- Drives the wrist of a prosthetic hand from a servo, at half the servo's speed.
- Datum: underside of the servo's flange, z along its shaft.
- Wheel: 20 teeth, module 1.5, 25° pressure angle, shift −0.1, from z = 19.6 to 30.1, its axis 22.5 mm away.
- Servo: boss 13 mm across, ending at z = 12. Its bought cross horn has a 9 mm hub up to z = 15.5, then two crossed arms, 4.5 mm wide and cut short to 15 mm from tip to tip, up to z = 17.7. An M3 screw with a 5.6 mm head goes into the shaft from the front.
- Bearing for the free end: a 10.3 mm bore from z = 31, closed at z = 34.8.
- Torque 1.08 N·m at stall, both ways, over 180°.
- The servo's shaft must not take end load.
- Dry, greased; 20 a year.

Half speed against 20 teeth means 10 teeth, and these fill the 22.5 mm centre distance. At stall they carry 1.08 N·m / 7.5 mm = 144 N. A shift of +0.1 thickens them, the roots are rounded by 0.4 mm, and 9.6 mm of the 10.5 mm face meets the wheel.

At this volume a print is the cheap way to join gear, hub and journal in one piece. It is solid PLA, standing on its hub in 0.1 mm layers, so that a tooth bends along its layers and not across them.

The bought horn already fits the shaft, so it drives. Its arms lie in a pocket in the 19 mm hub with 0.1 mm a side. The screw clamps a 2 mm floor through a 6.2 mm bore.

A 10 mm nose runs in the bearing and shares the teeth's side force with the shaft. It ends at z = 34, with 0.8 mm of end room.

CAD program (CadQuery, mm):

```python
"""Pinion. In the servo's frame. The servo's cross horn lies in its hub and drives it, and one screw draws both down on the shaft. Its nose runs in the bearing."""

import math
import cadquery as cq

PLAY = 0.3  # on the diameter, round the horn's hub
LEAD, EASE = 0.4, 1  # lead-in chamfers; eased corners
CLEAR = 3.2
MODULE = 1.5
PINION_TEETH = 10
PRESSURE, SHIFT, ADDENDUM, DEDENDUM, BACKLASH, ROOT_R = 25, 0.1, 0.95, 1.15, 0.15, 0.4  # short, broad teeth that bear the servo's stall
PINION_X = (-36.3, -25.8)
PINION_HUB_D, PINION_FOOT, PINION_FLOOR, PINION_NOSE_D, PINION_NOSE_X = 19, 13, 2, 10, -21
WRIST_SERVO_X = -55  # underside of its flange
HORN_HUB = 9
CROSS_L, CROSS_W, CROSS_Z = 15, 4.5, (15.5, 17.7)  # the cross horn, its arms cut short


def turned(*steps):
    """A round feature from its steps (height, diameter)."""
    points = [(0, steps[0][0]), *((d / 2, z) for z, d in steps), (0, steps[-1][0])]
    return cq.Workplane("XZ").polyline(points).close().revolve(360, (0, 0, 0), (0, 1, 0))


def hole(mouth, d, depth, lead=LEAD):
    """A hole with a chamfered mouth."""
    return turned((mouth - 0.2, d + 2 * lead + 0.4), (mouth + lead, d), (mouth + depth, d))


def involute_gear(teeth, shift, start, end):
    """A spur gear; a tooth points along x, and its foot has parallel sides and rounded roots."""
    pressure = math.radians(PRESSURE)
    pitch_r = MODULE * teeth / 2
    base_r, root_r, tip_r = pitch_r * math.cos(pressure), pitch_r + MODULE * (shift - DEDENDUM), pitch_r + MODULE * (shift + ADDENDUM)
    involute = lambda angle: math.tan(angle) - angle
    thickness = MODULE * (math.pi / 2 + 2 * shift * math.tan(pressure)) - BACKLASH
    half = lambda r: thickness / (2 * pitch_r) + involute(pressure) - involute(math.acos(min(base_r / r, 1)))
    polar = lambda r, angle: (r * math.cos(angle), r * math.sin(angle))
    foot = max(base_r, root_r)
    radii = [foot + (tip_r - foot) * k / 4 for k in range(5)]
    right = [polar(r, -half(r)) for r in radii]
    left = [polar(r, half(r)) for r in reversed(radii)]
    x, y = left[-1]
    plane = cq.Workplane("XY", origin=(0, 0, start))
    tooth = (
        plane.moveTo(root_r - 1, -y)
        .lineTo(x, -y)
        .spline(right[1:], includeCurrent=True)
        .lineTo(*left[0])
        .spline(left[1:], includeCurrent=True)
        .lineTo(root_r - 1, y)
        .close()
        .extrude(end - start)
    )
    gear = plane.circle(root_r).extrude(end - start)
    for k in range(teeth):
        gear = gear.union(tooth.rotate((0, 0, 0), (0, 0, 1), 360 * k / teeth))
    return (
        gear.edges("|Z")
        .filter(lambda e: math.hypot(e.Center().x, e.Center().y) < root_r + 0.01)
        .fillet(ROOT_R)
    )


PINION_D = MODULE * (PINION_TEETH + 2 * (ADDENDUM + SHIFT))


def cross(height, gap=0):
    """The cross horn's arms, raised from the origin."""
    length, width = CROSS_L + 2 * gap, CROSS_W + 2 * gap
    return (
        cq.Workplane("XY")
        .rect(length, width)
        .extrude(height)
        .union(cq.Workplane("XY").rect(width, length).extrude(height))
    )


start, end, tip = (x - WRIST_SERVO_X for x in (*PINION_X, PINION_NOSE_X))
floor = CROSS_Z[1] + PINION_FLOOR

result = (
    involute_gear(PINION_TEETH, SHIFT, start, end)
    .intersect(turned((start, PINION_D + 2 * EASE), (end - 2 * EASE, PINION_D + 2 * EASE), (end, PINION_D - 2 * EASE)))
    .union(turned((PINION_FOOT, PINION_HUB_D), (start, PINION_HUB_D), (start, PINION_NOSE_D), (tip - 0.6, PINION_NOSE_D), (tip, PINION_NOSE_D - 1.2)))
    .cut(cross(CROSS_Z[1], 0.1))
    .cut(hole(PINION_FOOT, HORN_HUB + PLAY, CROSS_Z[0] - PINION_FOOT + 0.2))
    .cut(turned((CROSS_Z[1], CLEAR), (floor, CLEAR), (floor, 6.2), (CROSS_Z[1] + tip, 6.2)))
)
```
